Between a robot's shoulder shaft and the plate that forms its upper arm there is a 41.5 mm gap, which this part bridges while turning with the arm. The shaft ends in a 50 mm flange with a 17.9 mm pilot standing 1.5 mm proud and four M4 threads on a 40 mm circle at 45°; the arm plate has 4.5 mm holes on the same circle. A cable leaves the shaft's 12 mm bore and must turn down the arm, and a cover is screwed on from behind. A child may pull sideways with 100 N on the hand, 480 mm below the axis; the cover leaves room 50 mm square, and 120 a year serve left and right arms alike.

Four long M4 screws can clamp plate, block and flange together, so the block is a solid spacer with a way out for the cable. It is cut from 41.275 mm square 6061-T6 bar, which leaves about 4 mm of metal outside the screw holes, and is milled to 41.5 mm long.

The tug gives 100 × 0.48 = 48 N m. The two screws farthest from the tilting edge are 34.8 mm from it and take about 690 N each, well within an M4.

The first 10 mm stay solid round an 18 mm hole that fits the pilot. Beyond that a 20 mm wide channel opens downward, and the cable bends inside it.

An M4 thread in both the front and the rear face takes the cover's screw. Whichever arm the block goes on, one of them faces backward, so one part serves both.

The part in build123d (millimetres):

```python
"""Shoulder block. z along the shoulder axis; the elbow's lead turns down through the channel toward -y."""

import math
from build123d import *

CLEAR = {3: 3.4, 4: 4.5, 5: 5.5, 6: 6.6, 8: 9}
ARM_PCD = 40
ARM_PILOT = 18
BLOCK, BLOCK_L, BLOCK_FLOOR, BLOCK_WAY = 41.275, 41.5, 10, 20  # 1 5/8 in square bar


def circle_of(diameter, angles=(45, 135, 225, 315)):
    return [(diameter / 2 * math.cos(math.radians(a)), diameter / 2 * math.sin(math.radians(a))) for a in angles]


def rounds(plane, points, d, depth, mode=Mode.ADD):
    """Round bosses on a plane, in the part that is being built."""
    with BuildSketch(plane) as circles:
        with Locations(*points):
            Circle(d / 2)
    extrude(circles.sketch, amount=depth, dir=plane.z_dir, mode=mode)


def holes(plane, points, d, depth):
    rounds(plane, points, d, depth, Mode.SUBTRACT)


ON_BED = (Align.CENTER, Align.CENTER, Align.MIN)

with BuildPart() as block:
    Box(BLOCK, BLOCK, BLOCK_L, align=ON_BED)
    with BuildSketch(Plane.XY.offset(BLOCK_FLOOR)):
        SlotCenterPoint((0, -BLOCK / 2), (0, 0), BLOCK_WAY)
    extrude(amount=BLOCK_L, mode=Mode.SUBTRACT)
    holes(Plane.XY, [(0, 0)], ARM_PILOT, BLOCK_FLOOR)
    holes(Plane.XY, circle_of(ARM_PCD), CLEAR[4], BLOCK_L)
    holes(Plane.YZ.offset(-BLOCK / 2), [(0, BLOCK_L / 2)], 4, BLOCK)  # for the rear cover, whichever side that is

result = block.part
```
